- Links a robot's lower arm to its forearm and houses the first gears of three wrist drives.
- Datum: elbow axis along y (left); x forward, z up.
- Elbow reducer, from the right: face y −160, pilot 284 × 42 deep, sixteen M12 on 304.
- Its motor, from the left: face y −88, pilot 114.3, four M12 on 200.
- Forearm: axis z 210, face x 200, spigot 136, nine M10 screws about 100 out, put in from behind; two 8 mm dowels 98 out, at 68° and 218° (y toward z), set the centres of the front pair of gears.
- Wrist pinions, 80 across: 100 from the forearm's axis at −35°, 47° and 133° (y toward z). Wheels: 128 across; the middle one's bearing, 68 × 15, sits in this part from x 149. Gear cover: face x 106, two 8 mm dowels, one 80 from the forearm's axis at 200°, one at y 124, z 216.
- Hose bridge: top face z 336, four M8, 36 × 44 about x 168.
- Lower arm's stop pads: radius 168 to 228, y −220 to −174, faces at 250° and 295° (x toward z); met at +192° and −82°.
- Peak torque 12.25 kN·m. 600 yearly.

Two axes at right angles, a gear room and 12.25 kN·m of reversing torque favour one stiff piece, with no joint between the seats. Ductile iron, sand-cast round cores, gives closed sections; the seats are then milled from five sides.

A drum holds the elbow reducer and its motor. A block 94 mm deep rises from it to carry the forearm. Their corner is blended with a 14 mm radius, because the torque passes there.

Gear rooms of 134 and 86 mm leave 3 mm round wheels and pinions. The ridges where they meet are rounded to 10 mm. Elsewhere the block stays solid but for a pocket in its front and five cored wells. Four of the wells, 36 mm wide, also open the way to forearm screws.

A curved rib on the right face meets the stop pads. Its ends stand at 250 − 192 = 58° and 295 + 82 − 360 = 17°.

Machined faces carry 3 mm of casting stock. The gear cover's seat has it wherever the housing lies under the cover, and is milled to x 106 over the cover's whole outline and 1 mm beyond. Four round lands about the gear rooms would be less to mill, but between them, and round the dowel at y 124, z 216, raw skin would lie level with the milled face; cast a millimetre proud, it would hold the cover off and let grease out. The wells behind the forearm screws are cored out through this stock.

CAD program (build123d, mm):

```python
"""Elbow housing. J2 is the shoulder's axis, J3 the elbow's, J4 to J6 the wrist's."""

import math
from collections import namedtuple
from functools import cache
from types import SimpleNamespace as Sizes
from build123d import *

Holes = namedtuple("Holes", "name side level spots d depth kind sink", defaults=("drilled", None))  # sink: counterbore (d, depth)
Bore = namedtuple("Bore", "name side level spots d depth cored floor fit", defaults=(0, None, True))  # cored: d before; floor: d left open in it
Land = namedtuple("Land", "name side level spots d inner over", defaults=(0, 4))  # a faced ring
Flat = namedtuple("Flat", "name side level spots size over", defaults=(4,))  # a faced pad


def polar(radius, angle, centre=(0, 0)):
    return (centre[0] + radius * math.cos(math.radians(angle)), centre[1] + radius * math.sin(math.radians(angle)))


def bolt_circle(d, count, first=0, centre=(0, 0)):
    return [polar(d / 2, first + 360 * k / count, centre) for k in range(count)]


def corners(a, b, centre=(0, 0)):
    return [(centre[0] + i * a / 2, centre[1] + j * b / 2) for i, j in ((1, 1), (-1, 1), (-1, -1), (1, -1))]


def about(centre, spots):
    return [(centre[0] + a, centre[1] + b) for a, b in spots]


ELBOW_UP = 210
MID = [(0, 0)]
J4_AT = (0, ELBOW_UP)
STOCK, DRAFT, LEAD_IN, FLAT_CORNER, TOOLING = 3, 1, 0.8, 10, 8.5
BEVEL = 1.5  # a rim is cast with a bevel that runs on through the stock, so that its machined face leaves no square edge
BEARING_GRIP = 0.006
K6 = 0.006
PITCH = {3: 0.5, 4: 0.7, 5: 0.8, 6: 1, 8: 1.25, 10: 1.5, 12: 1.75, 16: 2, 20: 2.5}
CLEAR = {3: 3.4, 4: 4.5, 5: 5.5, 6: 6.6, 8: 9, 10: 11, 12: 13.5, 16: 17.5, 20: 22}
SINK = {5: (10, 6), 6: (11, 7), 8: (14.5, 9), 10: (17.5, 11), 12: (20, 13), 16: (26, 17)}
SPLINE = Sizes(module=0.5, teeth={15: 27, 30: 57, 40: 77}, angle=25, shift=0.3, tip=0.2, root=2.45, minor=2, neck=2.6, run_out=10,
               play=0.04, quenched_play=0.07)
DOWEL = Sizes(d=8, length=16, deep=9, over=0.02)  # ISO 8734


def dowel_holes(side, level, spots):
    return Holes("dowels", side, level, spots, DOWEL.d, DOWEL.deep, "reamed")


def zero_seat(axis, side, level, spot, depth=10):
    """One of an axis's two mastering holes: at zero, a gauge's two pins enter it and its fellow on the next link."""
    return Holes(f"J{axis} zero", side, level, [spot], 6, depth, "gauged")


MAIN_MOTOR = Sizes(square=176, flange=20, notch=30, steps=3, chamfer=14, pilot=(114.3, 3), circle=200, screw=12, shaft=(35, 79), collar=(42, 10),
                   rotor=(96, -170, -30), brake=-190, encoder=-235, end=-276)
MAIN_REDUCER = Sizes(  # J3, from the case's mounting face
    flange=30, output=75, motor=-72, land=329, pilot=(284, 42), bolts=bolt_circle(304, 16), hub=250, relief=292,
    case=[(125.1, -40), (141, -40), (141.9, -39), (141.9, 0), (162.5, 0), (162.5, 30), (142, 30), (142, 66), (125.1, 66)],
    carrier=[(25.1, -44), (124.9, -44), (124.9, 74), (124, 75), (25.1, 75)],
    input=[(17.53, -62), (25, -62), (25, 20), (16, 24), (16, 50), (4.5, 50), (4.5, 8), (17.53, 8)], o_ring=(284, -18), race=(125, 10), face_ring="Hub")
INPUT_SEAL = (50, 72, 8)
J5_SEAL = (30, 47, 7)
CABLE_CLAMP = Sizes(size=(72, 26), screws=54, lift=29, trunk=38, arm=30)
Gear = namedtuple("Gear", "module teeth face bore section backlash", defaults=[0.07])  # backlash: what each gear of a pair is thinned by
J4_PINION = Gear(2, 38, (61, 79), 22, [(11.6, 0), (19, 0), (20, 1), (20, 60), (21, 61), (40, 61), (40, 79), (15, 79), (15, 67), (11.005, 67), (11.005, 0.6)])


def spline_bore(d, far, near):
    """The chamfered bore of a hub that is to be broached."""
    r = (d - SPLINE.minor) / 2
    return [(r + LEAD_IN, far), (r, far - LEAD_IN), (r, near + LEAD_IN), (r + LEAD_IN, near)]


def hub_gear(teeth, spline, hub, shoulder, length, rest):
    """A module 2 wheel, 16 wide, with a bearing journal on its hub; rest: the section from the hub's end round to the plain face."""
    tip, h = teeth + 2, (hub + BEARING_GRIP) / 2
    return Gear(2, teeth, (0, 16), spline, [(tip, 0), (tip, 16), (h + 1.8, 16), (h + 1.8, shoulder), (h, shoulder), (h, length - 0.6), (h - 0.6, length), *rest])


J4_GEAR = hub_gear(62, 40, 50, 26, 47, [*spline_bore(40, 47, J5_SEAL[2]), (J5_SEAL[1] / 2, J5_SEAL[2]), (J5_SEAL[1] / 2, 0.5), (J5_SEAL[1] / 2 + 0.5, 0)])
WRIST_MOTOR_ANGLES = {4: -35, 5: 47, 6: 133}
WRIST_MOTORS_AT = {j: polar(J4_GEAR.teeth + J4_PINION.teeth, a, J4_AT) for j, a in WRIST_MOTOR_ANGLES.items()}
BRIDGE = Sizes(wall=6, width=100, floor=(120, 344), top=(25, 350), webs=(122, 242), ear=(30, 164), front=(160, 129), front_at=(65, 359.5),
               clamp=(8, 366), tilt=12, screws=corners(36, 44, (168, 0)), spare=corners(70, 80, (203, 0)))  # x and z from the J3 axis
J3_NIPPLE = polar(125, 270)


def reducer_seat(unit, face, centre):
    """What J2 and J3 need in their housings: the reducer's seat on the right, the motor's on the left."""
    motor = face - unit.motor
    return [
        Land("reducer face", "-Y", face, [centre], unit.land + 10, unit.pilot[0] - 14),
        Bore("reducer seat", "-Y", face, [centre], *unit.pilot, unit.pilot[0] - 2 * STOCK),
        Holes("reducer bolts", "-Y", face, about(centre, unit.bolts), 12, 24, "tapped"),
        Flat("motor face", "+Y", motor, [centre], (182, 182)),
        Bore("motor pilot", "+Y", motor, [centre], MAIN_MOTOR.pilot[0], 5, 54),
        Bore("oil seal seat", "+Y", motor - 5, [centre], INPUT_SEAL[1], 15, 54),
        Holes("motor bolts", "+Y", motor, bolt_circle(MAIN_MOTOR.circle, 4, 45, centre), 12, 24, "tapped through")]


J3_FACE = -160
ARM = Sizes(
    outer=-345, hubs=(191, 160), wall=14,
    belly=[(216, 100), (221, 200)], front=[(221, 240), (206, 305), (189, 410), (175, 570), (167, 740)],
    rear=[(-110, 930), (-88, 780), (-98, 540), (-135, 250)],
    across=[(-305, -200), (-305, 240), (-345, 730), (-345, 1270), (-222, 1270), (-222, 885), (-175, 872)],
    ledge_root=16,  # a sand casting's loaded inside corner needs a radius
    inner=[(-175, 872), (-172, 766), (-153, 620), (-113, 470), (-73, 371), (-48, 301), (-42, 238)], hub_inner=-61, swing=205,
    core_side=[(199, 120, 12), (202, 200), (189, 305), (172, 410), (158, 570), (145, 1000, 8), (-108, 1000), (-72, 780), (-80, 540), (-116, 250), (-142, 120)],
    core_across=[(-274, 110), (-274, 240), (-314, 730), (-314, 1010), (-236, 1010), (-236, 874), (-189, 860), (-186, 766), (-167, 620), (-128, 470),
                 (-63, 301), (-57, 236), (-75, 220), (-75, 110)],
    core_notch=[(260, 100), (260, 152), (134, 152), (124, 178), (68, 240), (-200, 336), (-200, 100)],
    pocket=[(150, 282, 6), (120, 500), (105, 730), (103, 930, 6), (40, 906), (-22, 903, 6), (-24, 730), (-62, 300, 6)], pocket_depth=17,
    windows=[((46, 784), 70, 70), ((44, 600), 80, 125), ((54, 385), 75, 75)],
    cutaway=[(260, -220), (260, 30), (150, 40), (122, 95), (120, 160, 60), (60, 228, 120), (-200, 320), (-220, -220)], cutaway_floor=-184,
    cove=30,  # between the cutaway's floor and roof, where the arm's rear wall hands its load to the hub
    boss=124, crank_core=-150, slot=[(190, 100), (212, 66), (196, -10), (90, -10), (90, 150)], slot_width=46,
    dish=(340, 296), reducer_room=(346, 286), studs=(105, 200, 285), stud=26,
    mark=(56, 48, 8), crown=(60, 50, 14), crown_at=(20, -248))
J3_STOP = Sizes(faces={1: 295, -1: 250}, inner=168, block=(-224, -172), rib=(174, 208, -214), ends=(17, 58))  # meets 2 degrees past each end of the range
ELBOW = Sizes(
    drum=MAIN_REDUCER.land + 2 * BEVEL, back=106, front=200, top=336, side=58, boss=112,
    block=[(J3_FACE, -97, 6), (58, -97, 6), (58, 92), (140, 92, 30), (140, 250, 20), (122, 280), (-122, 280), (-126, 250, 4), (J3_FACE, 250, 6)],
    gusset=[(20, 150), (84, 200, 40), (84, 250, 6), (110, 250), (110, 100)], gusset_wall=26,
    blend=14,  # of drum and block
    gear_room=134, pinion_room=86, floor=146, deep_floor=189,
    ridge=10,  # radius of the ridges in which these rooms meet
    plug_room=(120, 150, (-20, -6)), plug_floor=122,
    corner_well=[(0, 50), (18, 50, 6), (18, 144, 16), (0, 144)], corner_well_at=(163, -113),  # rises from the plug room, clear of the blend
    wells=(36, [polar(110, a, J4_AT) for a in (170, 198, 237, 263)]), well_floor=164)  # the block stays whole round them
GEAR_COVER = Sizes(back=86, screws=[polar(80, a, J4_AT) for a in (6, 90, 185, 215, 245, 275)], dowels=[polar(80, 200, J4_AT), (124, 216)], passage=84,
                   outline=[(-131, 346, 9), (131, 346, 9), (131, 232, 12), (145, 216, 9), (145, 90, 9), (19, 90, 9), (-60, 132, 40), (-92, 190, 30), (-96, 220, 12),
                            (-131, 220, 9)])
FOREARM_BOLTS = [polar(100 if a in WRIST_MOTOR_ANGLES.values() else 102, a) for a in (6, 47, 90, 133, 170, 198, 237, 263, 290)]
FOREARM_BOLT_SEAT, FOREARM_PILOT = 170, 136
FOREARM_DOWELS = [polar(98, a) for a in (68, 218)]  # the spigot leads the forearm onto them, and they set the J4 gears' centres
ELBOW_BOX = Sizes(width=222, height=176, depth=90, middle=(-51, -9), wall=2, ear=(24, 44), ears=(-52, 8))
ELBOW_BOX_SCREWS = [(ELBOW.front - 13, z) for z in ELBOW_BOX.ears]
ELBOW_CLAMP_AT, ELBOW_EARTH_AT = (-130, J3_FACE - MAIN_REDUCER.motor, 60), (-80, 115)
ELBOW_CUTS = [
    *reducer_seat(MAIN_REDUCER, J3_FACE, (0, 0)),
    Holes("J3 grease port", "+Y", ELBOW_CLAMP_AT[1], [J3_NIPPLE], 10, 24, "tapped through"),
    Land("cable clamp pad", "+Y", ELBOW_CLAMP_AT[1], [ELBOW_CLAMP_AT[::2]], 84),
    Holes("cable clamp", "+Y", ELBOW_CLAMP_AT[1], bolt_circle(CABLE_CLAMP.screws, 2, 0, ELBOW_CLAMP_AT[::2]), 6, 14, "tapped"),
    Holes("earth", "+Y", ELBOW_CLAMP_AT[1], [ELBOW_EARTH_AT], 6, 11, "tapped"),
    Holes("box, right", "-Y", J3_FACE, ELBOW_BOX_SCREWS, 5, 10, "tapped"),
    Holes("box, left", "+Y", ELBOW.side, ELBOW_BOX_SCREWS, 5, 10, "tapped"),
    Land("forearm face", "+X", ELBOW.front, [J4_AT], 244, 124),
    Bore("forearm pilot", "+X", ELBOW.front, [J4_AT], FOREARM_PILOT, 33, 130, 50),
    dowel_holes("+X", ELBOW.front, about(J4_AT, FOREARM_DOWELS)),
    Land("gear room floor", "-X", ELBOW.floor + STOCK, [J4_AT], ELBOW.gear_room - 2, 50),
    Bore("J5 wheel bearing", "-X", ELBOW.floor + STOCK, [J4_AT], 68 - K6, 15, 58),
    Holes("forearm bolts", "-X", ELBOW.back, [(y, z + ELBOW_UP) for y, z in FOREARM_BOLTS], CLEAR[10], ELBOW.front - ELBOW.back, "through"),
    Holes("forearm bolt seats", "-X", ELBOW.back, [(y, z + ELBOW_UP) for y, z in FOREARM_BOLTS], SINK[10][0], FOREARM_BOLT_SEAT - ELBOW.back, "flat"),
    Holes("cover screws", "-X", ELBOW.back, GEAR_COVER.screws, 6, 15, "tapped"),
    dowel_holes("-X", ELBOW.back, GEAR_COVER.dowels), zero_seat(3, "+Z", ELBOW.drum / 2, (ARM.crown_at[0], -108), 12),
    Flat("bridge pad", "+Z", ELBOW.top, [(153, 0)], (150, 112), 5),
    Holes("bridge screws", "+Z", ELBOW.top, BRIDGE.screws, 8, 16, "tapped"),
    Holes("drum tooling holes", "+Y", ELBOW_CLAMP_AT[1], [MAIN_REDUCER.bolts[k] for k in (4, 5, 9, 13)], TOOLING, 75, "through"),
    Holes("floor tooling holes", "-X", ELBOW.back, corners(70, 110, (-15, -6)), TOOLING, ELBOW.plug_floor - ELBOW.back, "through")]
CUT, KEEP = Mode.SUBTRACT, Mode.INTERSECT
WAYS = {"+X": (1, 0, 0), "-X": (-1, 0, 0), "+Y": (0, 1, 0), "-Y": (0, -1, 0), "+Z": (0, 0, 1), "-Z": (0, 0, -1)}


def point(axis, level, spot=(0, 0)):
    a, b = spot
    return Vector({"X": (level, a, b), "Y": (a, level, b), "Z": (a, b, level)}[axis[-1]])


def facing(side, level, spot=(0, 0), spin=0):
    """A place on a face: its z points out of that side, its x lies at the angle spin."""
    return Plane(point(side, level, spot), point(side, 0, polar(1, spin)), WAYS[side]).location


def across(axis, level):
    return Plane(facing({"X": "+X", "Y": "-Y", "Z": "+Z"}[axis], level))


def outline(points):
    clockwise = sum(a[0] * b[1] - a[1] * b[0] for a, b in zip(points, points[1:] + points[:1])) < 0
    with BuildSketch() as sketch:
        Polygon(*[p[:2] for p in (points[::-1] if clockwise else points)], align=None)
        for a, b, radius in (p for p in points if len(p) == 3):
            fillet(sketch.vertices().sort_by_distance((a, b, 0))[0], radius)
    return sketch.sketch


def discs(d, spots=MID):
    with BuildSketch() as sketch:
        with Locations(*spots):
            Circle(d / 2)
    return sketch.sketch


def panels(size, spots=MID, radius=0, angle=0):
    with BuildSketch() as sketch:
        with Locations(*spots):
            if radius:
                RectangleRounded(size[0], size[1], radius, rotation=angle)
            else:
                Rectangle(size[0], size[1], rotation=angle)
    return sketch.sketch


def pad(sketch, axis, start, end, mode=Mode.ADD, draft=0):
    """Extrudes a sketch along an axis, from one level to another."""
    extrude(across(axis, start) * sketch, abs(end - start), dir=point(axis, end - start).normalized(), taper=draft, mode=mode)


def turn(section, axis="Z", spot=(0, 0), mode=Mode.ADD):
    """Revolves a section (points or a sketch) about an axis."""
    along, radial = point(axis, 1), point(axis, 0, (0, -1))
    sketch = outline(section) if isinstance(section, list) else section
    revolve(Plane(point(axis, 0, spot), radial, radial.cross(along)) * sketch, Axis(point(axis, 0, spot), along), mode=mode)


def tube(bore, d, start, end):
    return [(bore / 2, start), (d / 2, start), (d / 2, end), (bore / 2, end)]


def tap_drill(d):
    return round(d - PITCH[d] + 0.01, 1)


def machine(cuts):
    """Faces, bores and drills the piece in hand."""
    for cut in cuts:
        axis, out = cut.side[1], int(cut.side[0] + "1")
        if isinstance(cut, Flat):
            pad(panels(cut.size, cut.spots, FLAT_CORNER), axis, cut.level, cut.level + out * cut.over, CUT)
            continue
        r = cut.d / 2
        if isinstance(cut, Land):
            section = tube(cut.inner, cut.d, 0, cut.over)
        elif isinstance(cut, Bore):
            mouth = [(r + LEAD_IN, 0), (r, -LEAD_IN)] if cut.fit else [(r, 0)]
            section = [(0, 0), *mouth, (r, -cut.depth), (0, -cut.depth)]
        else:
            mouth = [(cut.sink[0] / 2, 0), (cut.sink[0] / 2, -cut.sink[1]), (r, -cut.sink[1])] if cut.sink else [(r, 0)]
            floor = [(0, -cut.depth)]
            if cut.kind == "tapped":
                core, deep = tap_drill(cut.d) / 2, cut.depth + 2 * PITCH[cut.d]
                floor = [(core, -cut.depth), (core, -deep), (0, -deep - core * math.tan(math.radians(20)))]
            if cut.kind == "reamed":
                floor = [(r - 0.1, -cut.depth), (r - 0.1, -cut.depth - 1), (0, -cut.depth - 1)]
            if cut.kind == "blind":
                floor = [(0, -cut.depth - r * math.tan(math.radians(31)))]
            section = [(0, 0), *mouth, (r, -cut.depth), *floor]
        tool = turned(section)
        with Locations(*[facing(cut.side, cut.level, spot) for spot in cut.spots]):
            add(tool, mode=CUT)


def turned(section, cuts=()):
    with BuildPart() as piece:
        turn(section)
        machine(cuts)
    return piece.part


def bevelled_drum(d, start, end, centre):
    r = d / 2
    turn([(0, start), (r - BEVEL, start), (r, start + BEVEL), (r, end - BEVEL), (r - BEVEL, end), (0, end)], "Y", centre)


def reducer_housing(unit, face, centre):
    """Cores a drum for J2's or J3's reducer, and raises its seats."""
    motor = face - unit.motor
    pad(discs(unit.land, [centre]), "Y", face + 1, face - STOCK)
    pad(panels((MAIN_MOTOR.square, MAIN_MOTOR.square), [centre], 14), "Y", motor - 1, motor + STOCK)
    pad(discs(unit.pilot[0] - 2 * STOCK, [centre]), "Y", face - STOCK, motor - 24, CUT)
    pad(discs(INPUT_SEAL[0] + 6, [centre]), "Y", face, motor + STOCK, CUT)


def elbow_blend():
    """Rounds the corner in which the J3 drum's rim and face meet the block."""
    e, face, foot = ELBOW, J3_FACE - MAIN_REDUCER.motor, ELBOW.block[0][1]
    with BuildSketch() as side:
        add([discs(e.drum), outline([(e.back, foot), (e.front, foot), (e.front, e.top), (e.back, e.top)])])
        fillet(side.vertices().sort_by_distance((e.back, e.drum / 2, 0))[0], e.blend)
    with BuildPart() as blend:
        pad(outline([(0, J3_FACE), (e.back - 2 * e.blend, face), (e.back, face, e.blend), (e.back, 0), (e.back + e.blend, J3_FACE)]), "Z", foot, e.drum / 2)
        pad(side.sketch, "Y", J3_FACE, 0, KEEP)
    return blend.part


@cache
def elbow_casting():
    e, motors = ELBOW, list(WRIST_MOTORS_AT.values())
    with BuildPart() as rib:  # its ends meet J3's stop pads
        turn(tube(2 * J3_STOP.rib[0], 2 * J3_STOP.rib[1], J3_STOP.rib[2], J3_FACE), "Y")
        pad(outline(MID + [polar(300, angle) for angle in J3_STOP.ends]), "Y", J3_STOP.rib[2], J3_FACE, KEEP)
    with BuildSketch() as rooms:
        add([Pos(*J4_AT) * Rot(0, 0, WRIST_MOTOR_ANGLES[4]) * discs(e.gear_room), discs(e.pinion_room, motors)])
        fillet(rooms.vertices().sort_by_distance((*J4_AT, 0))[:2 * len(motors)], e.ridge)
    with BuildSketch() as seat:  # where the block lies under the gear cover, it carries stock
        add(outline(e.block))
        add(outline(GEAR_COVER.outline), mode=KEEP)
    with BuildPart() as casting:
        bevelled_drum(e.drum, J3_FACE, J3_FACE - MAIN_REDUCER.motor, (0, 0))
        pad(outline(e.block), "X", e.back, e.front)
        pad(discs(e.boss, motors), "X", e.back - STOCK, e.front)
        pad(seat.sketch, "X", e.back - STOCK, e.back)
        pad(panels((100, 100), [(0, e.top + STOCK - 50)], 6), "X", e.back - STOCK, e.front)
        pad(discs(232, [J4_AT]), "X", e.front - 40, e.front + STOCK)
        pad(outline(e.gusset), "Y", J3_FACE, J3_FACE + e.gusset_wall)
        add([rib.part, elbow_blend()])
        reducer_housing(MAIN_REDUCER, J3_FACE, (0, 0))
        pad(panels(CABLE_CLAMP.size, [ELBOW_CLAMP_AT[::2]], 4), "Y", ELBOW_CLAMP_AT[1] - 23, ELBOW_CLAMP_AT[1] + STOCK)
        # rooms of the wrist's first gear stage
        pad(rooms.sketch, "X", e.back - STOCK, e.floor, CUT)
        pad(discs(e.pinion_room, motors), "X", e.back - STOCK, e.floor + 5, CUT)
        pad(discs(e.pinion_room, [WRIST_MOTORS_AT[4]]), "X", e.floor, e.deep_floor, CUT)
        turn([(0, e.floor), (29, e.floor), (29, 170), (65, 170), (65, e.front + STOCK), (0, e.front + STOCK)], "X", J4_AT, CUT)
        pad(discs(*e.wells), "X", e.back - STOCK, e.well_floor, CUT)
        turn(e.corner_well, "Z", e.corner_well_at, CUT)
        pad(panels(e.plug_room, [e.plug_room[2]], 14), "X", e.front, e.plug_floor, CUT, 2 * DRAFT)
        pad(panels((80, e.plug_room[1]), [(-102, e.plug_room[2][1])], 14), "X", e.front, e.drum / 2 + 4, CUT, 2 * DRAFT)
    return casting.part


with BuildSketch() as cover_seat:
    add(outline(GEAR_COVER.outline))
    offset(amount=1)  # the cutter runs past the cover's edge

with BuildPart() as housing:
    add(elbow_casting())
    pad(cover_seat.sketch, "X", ELBOW.back, ELBOW.back - STOCK - 1, CUT)
    machine(ELBOW_CUTS)

result = housing.part
```
